This arm joins the shoulder of a six-axis robot to its elbow, 680 mm away. It bolts to two reducer outputs whose faces lie in one plane: at the shoulder 200 mm across, with fifteen M8 threads on 90 mm radius and six M12 on 67 mm; at the elbow 144 mm across, with twelve M8 on 62 mm. The reducers' bodies, 226 and 164 mm across, end 5 mm short of that plane, and their flanges, 284 and 256 mm across, 50 mm short. Peaks are 2700 and 1225 Nm. Stop buffers, 40 mm long, stand 174 mm from each axis, 50 to 80 mm from that plane on the reducers' side. At the ends of travel their centres lie at −12.5° and 18.5° about the shoulder and at 157.5° and 199.5° about the elbow, measured from the arm's line toward the elbow, anticlockwise as seen from the outer side, away from the reducers. The shoulder's push with 58 kN. Two conduits, 34.8 and 42.6 mm, need holding at two places on the outer side. To set each joint's zero, a 4 mm gauge pin goes from the outer side through an M8 cartridge in the arm into a hole in the neighbour: 168 mm from the shoulder at 90°, and 145 mm from the elbow at 130°. Its weight loads the shoulder drive. 300 a year.

The emergency stop rules: 58 kN at 174 mm is 10 kNm. A hollow section carries that with little weight, so the arm is a cored sand casting in A356 with 10 mm walls. Near the shoulder it is 236 mm high and 116 mm deep. As a plain box that gives 26 MPa, perhaps a third more with the rounded corners. Toward the elbow it narrows to 190 mm.

At each end a solid floor, 29 mm thick, takes the reducer's screws from the open side. The fifteen M8 alone hold by friction about 15 × 25 kN × 0.12 × 0.09 m = 4 kNm, above the 2.7 kNm peak.

One lug at each joint meets both of that joint's buffers. Each lug is blended into the wall, with a solid pad behind it so the thin wall doesn't take the blow alone. The core is held and emptied through two round holes on the inner side, which are then bored to 62 mm for plugs. Flat seats with M6 threads, 200 and 548 mm from the shoulder, take the conduit clamps. They cut up to 5 mm into the outer wall and leave 5 mm of it, at mid-height, where bending is least; bosses back the threads.

CAD program (CadQuery, mm):

```python
"""Link arm. x runs from the shoulder's axis to the elbow's, and the outer side looks toward -y.
The reducers' faces lie at y = -161, not at 0. Angles count from x toward z."""

import math
import cadquery as cq

LEAD_IN = 0.5
STOCK = 3
DRAFT = 1.5


def polar(r, angle, centre=(0, 0)):
    return centre[0] + r * math.cos(math.radians(angle)), centre[1] + r * math.sin(math.radians(angle))


def thirds(r, angles):
    return [polar(r, third + a) for third in (0, 120, 240) for a in angles]


def grid(us, vs):
    return [(u, v) for u in us for v in vs]


def oblong(u0, u1, v0, v1, r=0):
    return [(u0, v0, r), (u1, v0, r), (u1, v1, r), (u0, v1, r)]


LINK_L = 680
RANGE = {"A2": (-155, 35), "A3": (-130, 154)}
ELBOW = (LINK_L, 0)
MASTERING = {"A2": -130, "A3": 100}
LARGE_BODY, LARGE_CARRIER = 226, 200
SMALL_BODY, SMALL_CARRIER = 164, 144
SEAT_Y = -95
OUTPUT = 66
BUFFER_L = 40
LUG_TIP = -84
OVERRUN = 1.5
SHOULDER_STOPS, ELBOW_STOPS = ((-49, 1), (175, -1)), ((-5, -1), (26, 1))  # (angle, side); side: 1 where the lug comes from larger angles
SHOULDER_STRUCK = [((0, 0), angle + limit + side * OVERRUN, side) for (angle, side), limit in zip(SHOULDER_STOPS, RANGE["A2"][::-1])]  # as the link arm meets them
ELBOW_STRUCK = [(ELBOW, angle - limit + side * OVERRUN, side) for (angle, side), limit in zip(ELBOW_STOPS, RANGE["A3"][::-1])]


def off_seat(stop, r, rise=0):
    """A point that stands rise before the buffer's seat."""
    centre, angle, side = stop
    return polar(rise - BUFFER_L / 2, angle + 90 * side, polar(r, angle, centre))


def between(stops, *side):
    """An outline with the same corners (radius, rise) at both stops."""
    return [(*off_seat(stop, *corner), 5) for stop, corners in zip(stops, (side, side[::-1])) for corner in corners]


SHOULDER_GAUGE = (168, 220)
ELBOW_GAUGE = (145, 230)
LINK_PARTING, LINK_WALL, DISH_Y, LINK_SEAT = -152, 10, -190, SEAT_Y - OUTPUT
LINK_ROWS = [(0, -132, 132, -222, -115, 8, 5), (90, -127, 127, -227, -115, 7, 4.2), (190, -118, 118, -231, -115, 6, 3.2), (350, -106, 106, -231, -115, 6, 3),
             (520, -95, 95, -231, -115, 6, 3.1), (600, -98, 98, -228, -115, 7, 4), (LINK_L, -104, 104, -222, -115, 8, 5)]
LINK_CLAMPS, LINK_CLAMP_Y, LINK_CLAMP_Z, STACK_SPAN, CORE_HOLES = (200, 548), -226, 12, 74, (255, 425)
SHOULDER_OUTER = [(-u, v) for u, v in thirds(90, (-28, -14, 0, 14, 28))]
SHOULDER_INNER = [(-u, v) for u, v in thirds(67, (-12, 12))]
ELBOW_SCREWS = [(LINK_L + u, v) for u, v in thirds(62, (-27, -9, 9, 27))]
CLAMP_SCREWS = grid(LINK_CLAMPS, (LINK_CLAMP_Z - STACK_SPAN / 2, LINK_CLAMP_Z + STACK_SPAN / 2))
LINK_GAUGES = [(-163, polar(SHOULDER_GAUGE[0], SHOULDER_GAUGE[1] + MASTERING["A2"]), 22),
               (-130, polar(ELBOW_GAUGE[0], ELBOW_GAUGE[1] - MASTERING["A3"], ELBOW), 13)]  # (level, point, depth), each in a cast ear
EAR_Y = -165
SHOULDER_LUG = between(SHOULDER_STRUCK, (153, BUFFER_L - 1), (212, BUFFER_L - 1))
ELBOW_LUG = [*between(ELBOW_STRUCK, (159, BUFFER_L - 1), (198, BUFFER_L - 1)), (LINK_L - 160, 4, 60)]
LUG_PADS, LUG_BLEND = [(-143, oblong(110, 222, -48, 48, 12)), (-135, oblong(466, 600, -58, 62, 12))], 4


def sheet(y):
    """A workplane across the arm at y, with local x, y along x, z and its normal toward the outer side."""
    return cq.Workplane("XZ", origin=(0, y, 0))


def outline(plane, corners):
    """A closed outline with corners (u, v, fillet)."""
    points, last = [cq.Vector(*c[:2]) for c in corners], None
    for k, p in enumerate(points):
        r = corners[k][2] if len(corners[k]) > 2 else 0
        turn = [p]
        if r:
            a, b = (points[k - 1] - p).normalized(), (points[(k + 1) % len(points)] - p).normalized()
            half = a.getAngle(b) / 2
            turn = [p + a * (r / math.tan(half)), p + (a + b).normalized() * (r / math.sin(half) - r), p + b * (r / math.tan(half))]
        if last is None:
            plane = plane.moveTo(turn[0].x, turn[0].y)
        elif (turn[0] - last).Length > 1e-6:
            plane = plane.lineTo(turn[0].x, turn[0].y)
        if r:
            plane = plane.threePointArc(turn[1], turn[2])
        last = turn[-1]
    return plane.close()


def prism(start, end, corners, taper=0):
    """An outline extruded from y = start to end, narrowing by taper degrees."""
    return outline(sheet(start), corners).extrude(start - end, taper=taper)


def turned(profile, x, z=0):
    """A profile of (radius, y, fillet) revolved about the line along y through x, z."""
    return outline(cq.Workplane("XY", origin=(x, 0, z)), profile).revolve(360, (0, 0), (0, 1))


def boss(top, length, centre, r):
    """A drafted round boss whose top, of radius r, is at y = top and looks toward +y."""
    foot = r + length * math.tan(math.radians(2 * DRAFT))
    return turned([(0, top), (r, top, 2), (foot, top - length), (0, top - length)], *centre)


def ear(x, z, y):
    """Half of a gauge's cast ear, from the parting to y."""
    low, high, lean = (x, z - 44), (x, z), math.degrees(math.asin((26 - 14.5) / 44))
    return (
        sheet(LINK_PARTING)
        .moveTo(*polar(26, 180 - lean, low))
        .threePointArc(polar(26, 270, low), polar(26, lean, low))
        .lineTo(*polar(14.5, lean, high))
        .threePointArc(polar(14.5, 90, high), polar(14.5, 180 - lean, high))
        .close()
        .extrude(LINK_PARTING - y, taper=2)
    )


def seat(x, level, d, depth, r, rise):
    """A bore with a lead-in chamfer, and the round face of radius r milled about it."""
    return turned([(0, level - depth), (d / 2, level - depth), (d / 2, level - LEAD_IN), (d / 2 + LEAD_IN, level), (r, level), (r, level + rise), (0, level + rise)], x)


def section(s, w0, w1, y0, y1, far, near):
    """A rounded outline across a casting, widest at the parting and drafted to both sides of it."""
    w, half, edges = (w0 + w1) / 2, (w1 - w0) / 2, []
    for high, power in ((y1 - LINK_PARTING, far), (y0 - LINK_PARTING, near)):
        lean = min(math.tan(math.radians(DRAFT)) * abs(high), 0.6 * half) * min(1, power - 2)
        turns = [k * math.pi / 400 for k in range(401)]
        rise = [abs(math.sin(t)) ** (2 / power) if 0 < k < 400 else 0 for k, t in enumerate(turns)]
        fine = [cq.Vector(s, LINK_PARTING + high * r, w + (half - lean * r) * math.copysign(abs(math.cos(t)) ** (2 / power), math.cos(t))) for t, r in zip(turns, rise)]
        run = [0]
        for a, b in zip(fine, fine[1:]):
            run.append(run[-1] + math.hypot((b.z - a.z) / half ** 0.5, (b.y - a.y) / abs(high) ** 0.5))
        points, i = [fine[0]], 0
        for k in range(1, 16):
            d = run[-1] * k / 16
            while run[i + 1] <= d:
                i += 1
            points.append(fine[i] + (fine[i + 1] - fine[i]) * ((d - run[i]) / (run[i + 1] - run[i])))
        points.append(fine[-1])
        ways = [cq.Vector(0, side * high, -lean).normalized() * (points[1] - points[0]).Length for side in (1, -1)]
        edges.append(cq.Edge.makeSpline(points, tangents=ways, parameters=list(range(17)), scale=False))
    return cq.Wire.assembleEdges(edges)


def even(rows, count):
    """Rows at even steps, on curves that pass through the given ones without overshooting."""
    steps = [math.hypot(b[0] - a[0], max(abs(v - u) for u, v in zip(a[1:5], b[1:5]))) for a, b in zip(rows, rows[1:])]
    rates = [[(v - u) / h for u, v in zip(a, b)] for a, b, h in zip(rows, rows[1:], steps)]
    slopes = [rates[0], *([2 * p * q / (p + q) if p * q > 0 else 0 for p, q in zip(a, b)] for a, b in zip(rates, rates[1:])), rates[-1]]
    out = []
    for i in range(count):
        s, k = i * sum(steps) / (count - 1), 0
        while k < len(steps) - 1 and s > steps[k]:
            s, k = s - steps[k], k + 1
        t, h = s / steps[k], steps[k]
        out.append([(1 + 2 * t) * (1 - t) ** 2 * a + t * (1 - t) ** 2 * h * p + t * t * (3 - 2 * t) * b + t * t * (t - 1) * h * q for a, b, p, q in zip(rows[k], rows[k + 1], slopes[k], slopes[k + 1])])
    return out


def body(rows, count):
    return cq.Workplane(obj=cq.Solid.makeLoft([section(*row) for row in even(rows, count)]))


def inside(rows, wall):
    """The rows of the room behind a wall."""
    near = [(rows[max(k - 1, 0)], rows[min(k + 1, len(rows) - 1)]) for k in range(len(rows))]
    return [(r[0], *(r[i] + wall * math.hypot(1, (b[i] - a[i]) / (b[0] - a[0])) * (1 if i % 2 else -1) for i in range(1, 5)), *r[5:]) for r, (a, b) in zip(rows, near)]


def round_end(row, side, mid):
    """Rows that carry a section round the joint's axis."""
    s, _, r, y0, y1, far, near = row
    left = lambda f, n: (1 - f ** n) ** (1 / n)
    fuller = lambda f, n: 2 + (n - 2) * left(f, 2) ** 0.7
    return [(s + side * r * f, -r * left(f, 2), r * left(f, 2), mid + (y0 - mid) * left(f, near - 2.4 * f ** 12), mid + (y1 - mid) * left(f, far - 5 * f ** 12), fuller(f, far), fuller(f, near))
            for f in (math.sin(math.radians(a)) for a in (12, 24, 36, 48, 58, 67, 75, 81, 85))]


def link_outside():
    p = body([*round_end(LINK_ROWS[0], -1, LINK_PARTING)[::-1], *LINK_ROWS, *round_end(LINK_ROWS[-1], 1, LINK_PARTING)], 56)
    for corners, x0, x1 in ((SHOULDER_LUG, 100, 270), (ELBOW_LUG, 430, 610)):
        foot = cq.selectors.BoxSelector((x0, -122, -100), (x1, -108, 100))
        p = p.union(prism(-124, LUG_TIP, corners, 2)).edges(foot).fillet(LUG_BLEND)
    for x in LINK_CLAMPS:
        p = p.union(prism(-200, LINK_CLAMP_Y - 2, oblong(x - 20, x + 20, LINK_CLAMP_Z - 50, LINK_CLAMP_Z + 50, 8), 3))
    for level, point, depth in LINK_GAUGES:
        for y in (EAR_Y, level + depth):
            p = p.union(ear(*point, y))
    for x, dish in ((0, 108), (LINK_L, 82)):
        p = p.cut(turned([(0, DISH_Y - 4), (dish / 2.4, DISH_Y - 4, 6), (dish / 2.1, DISH_Y, 6), (dish - 4, DISH_Y, 6), (dish + 3, -240), (0, -240)], x))
    return p


def link_recess(x, gear_body):
    top = LINK_SEAT + 3 + STOCK
    return turned([(0, top), (gear_body / 2 + 3, top, 3), (gear_body / 2 + 5, -140), (gear_body / 2 + 3.5, -85), (0, -85)], x)


def link_room():
    p = body(inside(LINK_ROWS, LINK_WALL)[1:-1], 10)
    for x, r in ((0, 130), (LINK_L, 99)):
        p = p.cut(sheet(-100).moveTo(x, 0).circle(r).extrude(140))
    for centre in CLAMP_SCREWS:
        p = p.cut(boss(LINK_CLAMP_Y + 24, 30, centre, 10))
    for y, corners in LUG_PADS:
        p = p.cut(prism(-115, y, corners, 10))
    for x in CORE_HOLES:
        p = p.union(boss(-75, 65, (x, 0), 25))
    return p


arm = link_outside().cut(link_room()).cut(link_recess(0, LARGE_BODY)).cut(link_recess(LINK_L, SMALL_BODY))

# carrier seats and reducer recesses
for x, gear_body, carrier in ((0, LARGE_BODY, LARGE_CARRIER), (LINK_L, SMALL_BODY, SMALL_CARRIER)):
    arm = arm.cut(seat(x, LINK_SEAT + 3, carrier, 3, gear_body / 2 + 2, STOCK + 4))

# core plug seats
for x in CORE_HOLES:
    arm = arm.cut(seat(x, -117, 62, 12, 36, 3))

# outer A2 screws, inner A2 screws and A3 screws
arm = arm.copyWorkplane(sheet(DISH_Y)).pushPoints(SHOULDER_OUTER).cboreHole(9, 17, 10, 29)
arm = arm.copyWorkplane(sheet(DISH_Y)).pushPoints(SHOULDER_INNER).cboreHole(13.5, 25, 14.5, 29)
arm = arm.copyWorkplane(sheet(DISH_Y)).pushPoints(ELBOW_SCREWS).cboreHole(9, 17, 10, 29)

# gauge seats and gauge cartridges
for level, point, depth in LINK_GAUGES:
    arm = arm.cut(sheet(level).moveTo(*point).circle(9.5).extrude(level - EAR_Y + 1))
    arm = arm.copyWorkplane(sheet(level)).pushPoints([point]).hole(8, depth)

# clamp seats
for x in LINK_CLAMPS:
    arm = arm.cut(prism(LINK_CLAMP_Y, LINK_CLAMP_Y - 8, oblong(x - 21, x + 21, -80, 90, 11)))

# clamp screws, M6 tapped 14 deep
for x, z in CLAMP_SCREWS:
    steps = [(0, 0), (3, 0), (3, 14), (2.5, 14), (2.5, 17), (0, 17 + 2.5 * math.tan(math.radians(20)))]
    arm = arm.cut(turned([(r, LINK_CLAMP_Y + depth) for r, depth in steps], x, z))

result = arm
```
